Design a robot's forearm structure; 2,000 a year. Origin: elbow axis, mid-plane; x forward, y left, z up.

- Right, y = -120: elbow reducer, spigot 284 x 60, 24 M12 on 305.
- Left, y = 116: motor, spigot 130, four M12 on 200. The reducer's 45 mm input shaft crosses to it; seal 62 x 8.
- Rear, x = -200: motors at z = 42 and -124, spigots 110, four M8 on 150 each; cable tube 32 at y = 70, z = -41; bracket, two M8 at y = -88, z = -88 and -114; earth screw, M6 at y = -88, z = 40.
- Front, x = 764, z = -41: wrist, spigot 200 x 37, twelve M10 on 222.
- Inside: a motor 126 square behind the wrist; 35 mm shafts at z = 42 and -124.
- Top: M12 pairs, y = ±55, at x = -174 and 207, for 50 kg.
- Right, radius 222, y = -156: 50 mm stop buffers, M10, at -12° facing down and 30° facing up.
- Right, radius 185: zero gauge on the neighbouring link. Its pin rests at y = -185 and finds a notch at 10° in a milled face at y = -183.

The elbow drive peaks at 12,250 Nm. Weight counts: the shoulder lifts this piece.

A closed hollow shape carries bending and twist with the least metal. The arm is therefore one sand casting in A356 round one core, with 11 mm walls. It starts as a rounded box round the elbow and runs out into a nearly round tube.

The tube is about 235 across, which leaves room for the motor and both shafts. Its section modulus is about π x 112² x 11 = 433,000 mm³. Even the drive's whole peak of 12,250 Nm would give only 28 MPa there.

Metal is added where screws pull. The rear wall is 25 thick, the left motor's wall 28, and the reducer sits in a deep cup with M12 threads 28 deep. A solid block on the right takes both buffers.

The core is held through openings that the arm needs anyway: the nose, the left motor's bore and the two rear bores. All seats are then milled. Three 7 mm holes through the arm take the clamping screws for that; the two in the tube lie at mid height, where bending stress is least.

The model, in FreeCAD:

```python
"""Arm."""

import math
import FreeCAD as App
import Part
from FreeCAD import Vector


CENTRE = ((0, 0),)


class Holes:
    def __init__(self, face, at, d, depth, kind="clear"):  # kind: clear, tap, tap through
        self.face, self.at, self.d, self.depth, self.kind = face, at, d, depth, kind


class Bore:
    def __init__(self, face, d, depth, lead=0.8):  # lead: the chamfer at its mouth
        self.face, self.at, self.d, self.depth, self.lead = face, CENTRE, d, depth, lead


class Pad:
    def __init__(self, face, d, rise=12):  # a round face that is milled flat, and cleared so far above it
        self.face, self.at, self.d, self.rise = face, CENTRE, d, rise


class Notch:
    def __init__(self, face, length):  # a 90 degree vee along the face's y
        self.face, self.at, self.length = face, CENTRE, length


def polar(r, angle, x=0.0, y=0.0):
    return x + r * math.cos(math.radians(angle)), y + r * math.sin(math.radians(angle))


def ring(pcd, count, start=0.0):
    return tuple(polar(pcd / 2, start + 360 * k / count) for k in range(count))


def grid(us, vs):
    return tuple((u, v) for u in us for v in vs)


def plane(origin, x_dir, z_dir):
    return App.Placement(origin, App.Rotation(x_dir, z_dir.cross(x_dir), z_dir, "ZXY"))


def up(z, x=0, y=0):
    return plane(Vector(x, y, z), Vector(1, 0, 0), Vector(0, 0, 1))


def left(y, x=0, z=0):
    return plane(Vector(x, y, z), Vector(1, 0, 0), Vector(0, 1, 0))


def right(y, x=0, z=0):
    return plane(Vector(x, y, z), Vector(1, 0, 0), Vector(0, -1, 0))


def front(x, y=0, z=0):
    return plane(Vector(x, y, z), Vector(0, 1, 0), Vector(1, 0, 0))


def rear(x, y=0, z=0):
    return plane(Vector(x, y, z), Vector(0, 1, 0), Vector(-1, 0, 0))


def turned(angle):
    return App.Placement(Vector(0, 0, 0), App.Rotation(Vector(0, 0, 1), angle))


def spoke(face, r, angle):
    """The same face, seen from that place on it, with y pointing outward."""
    return face * turned(angle - 90) * App.Placement(Vector(0, r, 0), App.Rotation())


def flank(face, r, angle, z, way):
    """The drafted flank, at that angle, of a sector that stands on the face; way 1 looks anticlockwise."""
    lean = App.Placement(Vector(r, -way * z * math.tan(math.radians(DRAFT)), z),
                         App.Rotation(Vector(1, 0, 0), -way * (90 - DRAFT)))
    return face * turned(angle) * lean


A4_DROP = 41
DRAFT = 2
STOCK = 3  # on cast faces that are machined
MILLED_PLAY, SEAT_PLAY = 0.08, 0.12  # of a motor's spigot, and of a reducer's, in its seat
PITCH = {6: 1, 8: 1.25, 10: 1.5, 12: 1.75}
WALL_PLUG = (7, 8)  # set flush and painted over, they close the holes by which the arm is held for milling
BUFFER = (50, 30, 10)
MASTERING = {"A3": 10}
NOTCH_DEPTH = 1.5
MAIN_MOTOR_SPIGOT, MAIN_MOTOR_PCD = 130, 200
WRIST_MOTOR_SPIGOT, WRIST_MOTOR_PCD = 110, 150
WRIST_PCD = 222
WRIST_LONG = ring(WRIST_PCD, 12, 15)
R3_BODY, R3_CASE_AT = 284, ring(305, 24, 7.5)
WRIST_MODULE, WRIST_PINION, WRIST_WHEEL = 2, 23, 60  # module, and the teeth of each gear
SHAFT_OFFSET = WRIST_MODULE * (WRIST_PINION + WRIST_WHEEL) / 2
A3_SEAT = -120
A3_GAUGE_R = 185
A3_LAND = -183
ARM_BACK, ARM_END, ARM_WALL, ARM_ROOM = -200, 764, 11, (-175, 728)
ARM_ROWS = [(-212, -211, 150, -110, 108, 7), (-100, -205, 162, -111, 110, 7), (0, -198, 173, -111, 110, 6),
            (145, -187, 146, -112, 110, 4.5), (240, -178, 118, -114, 112, 3.4), (340, -168, 98, -115, 115, 2.6),
            (450, -161, 84, -116, 116, 2.2), (560, -158, 77, -117, 117, 2), (660, -159, 77, -118, 118, 2),
            (776, -162, 80, -120, 120, 2)]
MOTOR_3_SEAT, MOTOR_3_WALL, CUP_D, CUP_BACK = 116, 28, 330, -42
LOAD_PADS, LOAD_PAD_SIZE = ((-174, 178), (207, 164)), (46, 170)  # x and top of each; length, width
BUFFER_BLOCK, BUFFER_BLOCK_Y = (184, 260, -12, 30), 184  # a sector about A3
ARM_CREASE, ARM_CREASE_SIZE = ((262, -58), (520, -146)), (8, 2)  # on the right flank, where box runs out into tube: its ends in x and z; half width, height
CUP_PAD, CUP_SEAT = Pad(right(A3_SEAT), CUP_D + 8), Bore(right(A3_SEAT), R3_BODY + SEAT_PLAY, 64)
CUP_THREADS = Holes(right(A3_SEAT), R3_CASE_AT, 12, 28, "tap")
CUP_SEAL_SEAT = Bore(right(A3_SEAT + CUP_SEAT.depth), 62, 8)
CUP_HOLE = Bore(right(A3_SEAT + CUP_SEAT.depth + 8), 50, 6, 0)
MOTOR_3_PAD, MOTOR_3_BORE = Pad(left(MOTOR_3_SEAT), 244), Bore(left(MOTOR_3_SEAT), MAIN_MOTOR_SPIGOT + MILLED_PLAY, MOTOR_3_WALL)
MOTOR_3_THREADS = Holes(MOTOR_3_PAD.face, ring(MAIN_MOTOR_PCD, 4, 45), 12, MOTOR_3_WALL, "tap through")
REAR_BORES = [Bore(rear(ARM_BACK, 0, side * SHAFT_OFFSET - A4_DROP), WRIST_MOTOR_SPIGOT + MILLED_PLAY, ARM_ROOM[0] - ARM_BACK) for side in (1, -1)]
REAR_THREADS = [Holes(bore.face, ring(WRIST_MOTOR_PCD, 4, 45), 8, 17, "tap") for bore in REAR_BORES]
GUIDE_D = 32
GUIDE_BORE = Bore(rear(ARM_BACK, 70, -A4_DROP), GUIDE_D + SEAT_PLAY, ARM_ROOM[0] - ARM_BACK)
OUTRIGGER_Y = (-127, -107, -69)
OUTRIGGER_THREADS = Holes(rear(ARM_BACK, sum(OUTRIGGER_Y[1:]) / 2, -101), grid([0], [-13, 13]), 8, 17, "tap")
ARM_EARTH = Holes(rear(ARM_BACK, -88, 40), CENTRE, 6, 14, "tap")
NOSE_BORE = Bore(front(ARM_END, 0, -A4_DROP), 200, ARM_END - ARM_ROOM[1])
NOSE_THREADS = Holes(NOSE_BORE.face, WRIST_LONG, 10, 23, "tap")
LOAD_THREADS = [Holes(up(z, x), grid([0], [-55, 55]), 12, 18, "tap") for x, z in LOAD_PADS]
ARM_BUFFERS = [Holes(flank(right(0), 222, BUFFER_BLOCK[k], 156, way), CENTRE, BUFFER[2], 22, "tap") for k, way in ((2, -1), (3, 1))]
A3_NOTCH = Notch(spoke(right(A3_LAND), A3_GAUGE_R, MASTERING["A3"]), 14)
BUFFER_BLOCK_TOP = Pad(spoke(right(A3_LAND), sum(BUFFER_BLOCK[:2]) / 2, sum(BUFFER_BLOCK[2:]) / 2), 200)  # the gauge's pin passes over it
ARM_FIXING = Holes(right(-120), ((-150, -160), (300, -41), (620, -41)), WALL_PLUG[0], 240)


def outline(points, radius, height=0):
    """A polygon with rounded corners, drawn in by the draft at that height."""
    corners = [Vector(x, y, height) for x, y in points]
    r = radius - abs(height) * math.tan(math.radians(DRAFT))
    arcs = []
    for k, corner in enumerate(corners):
        a = (corner - corners[k - 1]).normalize().cross(Vector(0, 0, 1))
        b = (corners[(k + 1) % len(corners)] - corner).normalize().cross(Vector(0, 0, 1))
        centre = corner - (a + b) * (radius / (1 + a.dot(b)))
        arcs.append((centre + a * r, centre + (a + b).normalize() * r, centre + b * r))
    edges = []
    for k, arc in enumerate(arcs):
        edges += [Part.makeLine(arcs[k - 1][2], arc[0]), Part.Arc(*arc).toShape()]
    return Part.Wire(edges)


def oblong(u0, u1, v0, v1):
    return [(u0, v0), (u1, v0), (u1, v1), (u0, v1)]


def sector(r0, r1, a0, a1):
    return [polar(r0, a0), polar(r1, a0), polar(r1, a1), polar(r0, a1)]


def lug(points, radius, face, heights, edge):
    """A cast boss on a face, with draft away from it and a rounded rim."""
    boss = Part.makeLoft([outline(points, radius, height) for height in heights], True, True)
    rims = [e for e in boss.Edges if abs(abs(e.CenterOfMass.z) - heights[-1]) < 0.001]
    return boss.makeFillet(edge, rims).transformed(face.toMatrix())


def round_lug(d, face, height):
    """A round cast boss that stands on a face, with draft."""
    boss = Part.makeCone(d / 2, d / 2 - height * math.tan(math.radians(DRAFT)), height)
    return boss.transformed(face.toMatrix())


def spun(points):
    profile = Part.Face(Part.makePolygon([Vector(r, 0, z) for r, z in points], True))
    return profile.revolve(Vector(0, 0, 0), Vector(0, 0, 1), 360)


def cutter(feature):
    """The room that one machined feature takes, about z, with its face at z = 0."""
    if isinstance(feature, Notch):
        half, top = feature.length / 2, NOTCH_DEPTH + 0.5
        profile = [Vector(0, -half, -NOTCH_DEPTH), Vector(top, -half, 0.5), Vector(-top, -half, 0.5)]
        vee = Part.Face(Part.makePolygon(profile, True)).extrude(Vector(0, feature.length, 0))
        point = Part.makeCone(0, top, top, Vector(0, half, -NOTCH_DEPTH), Vector(0, 0, 1), 180)
        return vee.fuse([point, point.rotated(Vector(0, 0, 0), Vector(0, 0, 1), 180)])
    r = feature.d / 2
    if isinstance(feature, Pad):
        return spun([(0, 0), (r, 0), (r, feature.rise), (0, feature.rise)])
    floor = [(r, -feature.depth), (0, -feature.depth)]
    if isinstance(feature, Bore):
        mouth = [(r + feature.lead + 0.2, 0.2), (r, -feature.lead)] if feature.lead else [(r, 0.2)]
        return spun([(0, 0.2), *mouth, *floor])
    if feature.kind == "tap":
        core, end = r - PITCH[feature.d] / 2, -feature.depth - 2 * PITCH[feature.d]
        floor = [(r, -feature.depth), (core, -feature.depth), (core, end), (0, end)]
    return spun([(0, 0.5), (r, 0.5), *floor])


def machine(shape, *features):
    """Cuts pads, bores, notches and hole patterns."""
    tools = []
    for feature in features:
        tool = cutter(feature)
        for u, v in feature.at:
            place = feature.face * App.Placement(Vector(u, v, 0), App.Rotation())
            tools.append(tool.transformed(place.toMatrix()))
    return shape.cut(tools)


def spline(points, start, end):
    """A cubic through the points at even steps of its parameter, with the given derivatives at its ends."""
    count = len(points)
    rows = [(3, 7, 2)] + [(1, 4, 1)] * (count - 4) + [(2, 7, 3)]
    poles, shares = [points[0] + start * (1 / 3)], [0]
    for (low, own, high), point in zip(rows, points[1:-1]):
        pivot = own - low * shares[-1]
        poles.append((point * (low + own + high) - poles[-1] * low) * (1 / pivot))
        shares.append(high / pivot)
    poles.append(points[-1] - end * (1 / 3))
    for k in range(count - 2, 0, -1):
        poles[k] = poles[k] - poles[k + 1] * shares[k]
    curve = Part.BSplineCurve()
    curve.buildFromPolesMultsKnots([points[0], *poles, points[-1]], [4] + [1] * (count - 2) + [4],
                                   [float(k) for k in range(count)], False, 3)
    return curve


def section(x, a0, a1, b0, b1, power):
    """The outline at x: a0 to a1 on the parting, b0 to b1 across it; power 2 is an ellipse, 6 nearly square."""
    middle, half, curves = (a0 + a1) / 2, (a1 - a0) / 2, []
    turns = [k * math.pi / 400 for k in range(401)]
    rise = [abs(math.sin(t)) ** (2 / power) if 0 < k < 400 else 0 for k, t in enumerate(turns)]
    for high in (b1, b0):
        lean = min(math.tan(math.radians(1.5)) * abs(high), 0.6 * half) * min(1, power - 1.99)
        fine = [Vector(x, -high * r, middle + (half - lean * r) * math.copysign(abs(math.cos(t)) ** (2 / power), math.cos(t)))
                for t, r in zip(turns, rise)]
        run = [0]
        for a, b in zip(fine, fine[1:]):
            run.append(run[-1] + (b - a).Length)
        points = [fine[0]]
        for k in range(1, 12):
            s = run[-1] * k / 12
            i = max(j for j, length in enumerate(run) if length <= s)
            points.append(fine[i] + (fine[i + 1] - fine[i]) * ((s - run[i]) / (run[i + 1] - run[i])))
        points.append(fine[-1])
        ways = [Vector(0, -way * high, -lean).normalize() * (run[-1] / 12) for way in (1, -1)]
        curves.append(spline(points, *ways))
    curves[1].reverse()
    return Part.Wire([curve.toShape() for curve in curves])


def even(rows, count):
    """Rows at even steps, on curves that pass through the given ones and never overshoot them."""
    gaps = [math.hypot(b[0] - a[0], max(abs(v - u) for u, v in zip(a[1:5], b[1:5]))) for a, b in zip(rows, rows[1:])]
    rates = [[(v - u) / h for u, v in zip(a, b)] for a, b, h in zip(rows, rows[1:], gaps)]
    slopes = [rates[0], *([2 * p * q / (p + q) if p * q > 0 else 0 for p, q in zip(a, b)] for a, b in zip(rates, rates[1:])), rates[-1]]
    for i in range(count):
        s, k = i * sum(gaps) / (count - 1), 0
        while k < len(gaps) - 1 and s > gaps[k]:
            s, k = s - gaps[k], k + 1
        t, h = s / gaps[k], gaps[k]
        yield [(1 + 2 * t) * (1 - t) ** 2 * a + t * (1 - t) ** 2 * h * p + t * t * (3 - 2 * t) * b + t * t * (t - 1) * h * q
               for a, b, p, q in zip(rows[k], rows[k + 1], slopes[k], slopes[k + 1])]


def body(rows, wall=0, count=20):
    """A smooth solid along x through the rows; with a wall, the room inside it."""
    near = [(rows[max(k - 1, 0)], rows[min(k + 1, len(rows) - 1)]) for k in range(len(rows))]
    rows = [(r[0], *(r[i] + wall * math.hypot(1, (b[i] - a[i]) / (b[0] - a[0])) * (1 if i % 2 else -1) for i in range(1, 5)), r[5])
            for r, (a, b) in zip(rows, near)]
    return Part.makeLoft([section(*row) for row in even(rows, count)], True, False, False, 8)


def arm_crease(tube, count=8):
    """A low ridge that follows the flank, and sinks into it at both ends."""
    ((x0, z0), (x1, z1)), (half, height), sections = ARM_CREASE, ARM_CREASE_SIZE, []
    side_face = min(tube.Faces, key=lambda face: face.CenterOfMass.y)
    for k in range(count + 1):
        x, z = x0 + (x1 - x0) * k / count, z0 + (z1 - z0) * k / count
        spots = []
        for side in (-1, 0, 1):
            ray = Part.LineSegment(Vector(x, -200, z + side * half), Vector(x, 200, z + side * half))
            hit = min(ray.intersectCS(side_face.Surface)[0], key=lambda point: point.Y)
            spot = Vector(hit.X, hit.Y, hit.Z)
            normal = side_face.normalAt(*side_face.Surface.parameter(spot))
            spots.append((spot, Vector(0, normal.y, normal.z)))
        low, crest, high = spots
        rises = (low, -1), (crest, height if 0 < k < count else -0.5), (high, -1), (crest, -4)
        sections.append(Part.makePolygon([spot + normal * rise for (spot, normal), rise in rises], True))
    return Part.makeLoft(sections, True, False, False, 8)


def arm_skin():
    length, width = LOAD_PAD_SIZE
    skin = body(ARM_ROWS)
    skin = skin.fuse(arm_crease(skin))
    skin = skin.fuse(round_lug(CUP_D + 8, right(0), STOCK - A3_SEAT))
    skin = skin.fuse(round_lug(MOTOR_3_PAD.d - 6, left(MOTOR_3_SEAT - MOTOR_3_WALL), MOTOR_3_WALL + 2 * STOCK))
    skin = skin.fuse(lug(sector(*BUFFER_BLOCK), 12, right(0), (0, BUFFER_BLOCK_Y), 3))
    for x, z in LOAD_PADS:
        pad = oblong(x - length / 2, x + length / 2, 40, z + STOCK + 3)
        skin = skin.fuse(lug(pad, 9, right(0), (-width / 2, 0, width / 2), 5))
    return skin


def arm_core():
    room = body(ARM_ROWS, ARM_WALL)
    room = room.common(Part.makeBox(ARM_ROOM[1] - ARM_ROOM[0], 300, 500, Vector(ARM_ROOM[0], -150, -250)))
    room = room.cut(Part.makeCylinder((CUP_D + 4) / 2, 90, Vector(0, CUP_BACK, 0), Vector(0, -1, 0)))
    return room.cut(Part.makeCylinder((MOTOR_3_PAD.d - 12) / 2, 40, Vector(0, MOTOR_3_SEAT - MOTOR_3_WALL, 0), Vector(0, 1, 0)))


arm = arm_skin().cut(arm_core())
arm = machine(arm, Pad(rear(ARM_BACK), 520, 20), Pad(NOSE_BORE.face, 260, 20), *[Pad(holes.face, 190) for holes in LOAD_THREADS])
arm = machine(arm, CUP_PAD, CUP_SEAT, CUP_THREADS, CUP_SEAL_SEAT, CUP_HOLE, MOTOR_3_PAD, MOTOR_3_BORE, MOTOR_3_THREADS)
arm = machine(arm, *REAR_BORES, *REAR_THREADS, GUIDE_BORE, OUTRIGGER_THREADS, ARM_EARTH, NOSE_BORE, NOSE_THREADS)
arm = machine(arm, *LOAD_THREADS, *ARM_BUFFERS, BUFFER_BLOCK_TOP, A3_NOTCH, ARM_FIXING)

result = arm.removeSplitter()
Part.show(result)
```
